Background: each of a mower's two casters has a wheel made of two identical pieces, joined at the wheel's middle plane. Design that piece. Distances run outward from the middle plane.

- Ball bearing 8 x 16 x 5 mm, seated from 9 to 14 mm and pressed in from outside.
- A collar or washer of 15 mm diameter lies against the bearing's outer face, out to 17 mm, and doesn't turn with the wheel.
- Rubber tyre: 61.2 mm bore before stretching, 38 mm wide over both pieces, 70 mm outside. It must not creep off sideways.
- The caster's arm passes 30 mm from the middle plane.
- Worst load on the wheel: 200 N.
- It runs in mud and wet clippings, which must not pack inside.
- Yearly need: 200,000.

Splitting the wheel at its middle lets a simple two-plate mould make a hollow wheel, and one tool serves both sides. PP takes up no water, shrugs off knocks and welds well to itself.

The outer face is a closed web, 2.4 mm thick, so mud can't enter. Behind it stand a hub wall and a rim wall, the rim 2.1 mm thick at the joint. These two rings are welded to their twins on a hot plate. Six ribs of 1.6 mm carry load from hub to rim and stop 1 mm short of the middle plane, so that only the rings melt. Welding takes about 0.8 mm off each half, so both rings are moulded 0.8 mm past the middle plane. Rings that ended at that plane would leave 36.4 mm between the lips for the 38 mm tyre, and set each bearing 0.8 mm too far in. The weld bead outside the rim must be trimmed before the tyre goes on.

The bearing seat tapers from 16.0 to 15.91 mm, which grips the bearing as it goes home against a shoulder at 9 mm. Outside it the bore opens to 17.2 mm, clear of the 15 mm collar.

The rim is 61.6 to 62 mm across, so the tyre sits stretched. A lip about 1 mm high at the outer edge keeps it on.

The model, in CadQuery:

```python
"""Caster half. Two of these, hot-plate welded face to face, make a caster wheel; their lips keep the tyre on."""

import math
import cadquery as cq

PIN_DRAFT = 0.6
CASTER_WIDTH, CASTER_RIM_R, CASTER_BEARING_X = 40, 31, 14
WELD = 0.8  # stock on both rings, past the middle plane, that the hot plate melts away


def tan(degrees):
    return math.tan(math.radians(degrees))


def block(width, length, x, z0, z1, draft):
    """A drafted block: it has its size at z0 and narrows toward z1."""
    inset = abs(z1 - z0) * tan(draft)
    return (
        cq.Workplane("XY", origin=(x, 0, z0))
        .rect(width, length)
        .workplane(offset=z1 - z0)
        .rect(width - 2 * inset, length - 2 * inset)
        .loft(ruled=True)
    )


def turned(profile):
    """The body that a profile of (radius, z) sweeps about z."""
    return cq.Workplane("XZ").polyline(profile).close().revolve(360, (0, 0, 0), (0, 1, 0))


side, rim, seat = CASTER_WIDTH / 2, CASTER_RIM_R, CASTER_BEARING_X - 5
half = turned([(7, -WELD), (10, -WELD), (10.3, side - 2.4), (rim - 2.5, side - 2.4), (rim - 2.3, -WELD), (rim - 0.2, -WELD), (rim, side - 1),
    (rim + 1.2, side - 1), (rim + 1, side), (8.6, side), (8, CASTER_BEARING_X), (7.955, seat), (6.85, seat)])
rib = block(20.4, 1.6, 19.3, side - 1.6, 1, draft=PIN_DRAFT)
for k in range(6):
    half = half.union(rib.rotate((0, 0, 0), (0, 0, 1), 360 * k / 6))

result = half
```
